A sleeved cable harness runs along a trough in the side of a robot's lower arm. This part closes the trough where fitters need to get at the cables.

- It rests on a milled rim, about 263 x 167 mm outside, round a 180 x 100 mm window.
- Four M8 threads in the rim form a rectangle of 214 x 132 mm about the window's centre.
- The harness is 58 mm thick and runs lengthwise under the middle. Its top lies 1 mm below the rim's face, and it shifts a little as the arm moves.
- No load but knocks and the odd hand. Chips and coolant hit it, but it need not be tight, since the trough is open at both ends.
- It comes off for every cable repair.
- 3,000 a year.

Since the harness lies only 1 mm below the rim's face, the underside must be flat and smooth: any rib or dish inward would press on the sleeve. The trough is open at its ends, so a seal would gain nothing.

That leaves a plain plate. I cut it from 3 mm S235 on the laser, 264 x 168 mm, so that it covers the rim to its edge and leaves no ledge for chips. The corners are rounded to 10 mm, for the hands that take it off.

Four 9 mm holes match the M8 threads with 1 mm of play, enough for a cast arm's tolerances. They stand 18 and 25 mm in from the edges. With no bends and no threads, the plate needs only one step between the laser and the paint shop: all its edges must be deburred and rounded to about 0.5 mm. The model leaves them sharp, but hands hold them, and the harness passes 1 mm under the two short ones, where a raw edge would cut into the sleeve as it shifts.

The model, in build123d:

```python
"""Cable plate. x and y are measured from the arm's shoulder axis, so the window's centre is at (492, 43); z = 0 is the underside, which lies on the rim."""

from typing import NamedTuple
from build123d import *

class Holes(NamedTuple):
    """Drilled, tapped or reamed holes; sink is a counterbore or spot face (diameter, height) above them."""
    name: str
    way: str
    level: float
    at: list
    d: float
    depth: float
    kind: str = "drilled"
    sink: tuple = ()
    fine: float = 0
    frame: Location = Location()

    @property
    def pitch(self):
        return self.fine or PITCH[self.d]


def grid(width, height, about=(0, 0)):
    return sorted({(about[0] + i * width / 2, about[1] + j * height / 2) for i in (-1, 1) for j in (-1, 1)})


PITCH = {4: 0.7, 5: 0.8, 6: 1, 8: 1.25, 10: 1.5, 12: 1.75, 16: 2, 20: 2.5}  # ISO 261, coarse
CLEAR = {4: 4.5, 5: 5.5, 6: 6.6, 8: 9, 10: 11, 12: 13.5, 16: 17.5, 20: 24}  # ISO 273
SHEET = 3
COVER_AT = (492, 43)
COVER = (264, 168)
COVER_LEVEL = 232
COVER_TAPS = Holes("cable plate screws", "+Z", COVER_LEVEL, grid(214, 132, COVER_AT), 8, 16, "tapped")
CUT = Mode.SUBTRACT

with BuildPart() as part:
    with BuildSketch():
        with Locations(COVER_AT):
            RectangleRounded(*COVER, 10)
        with Locations(*COVER_TAPS.at):
            Circle(CLEAR[8] / 2, mode=CUT)
    extrude(amount=SHEET)

result = part.part
```
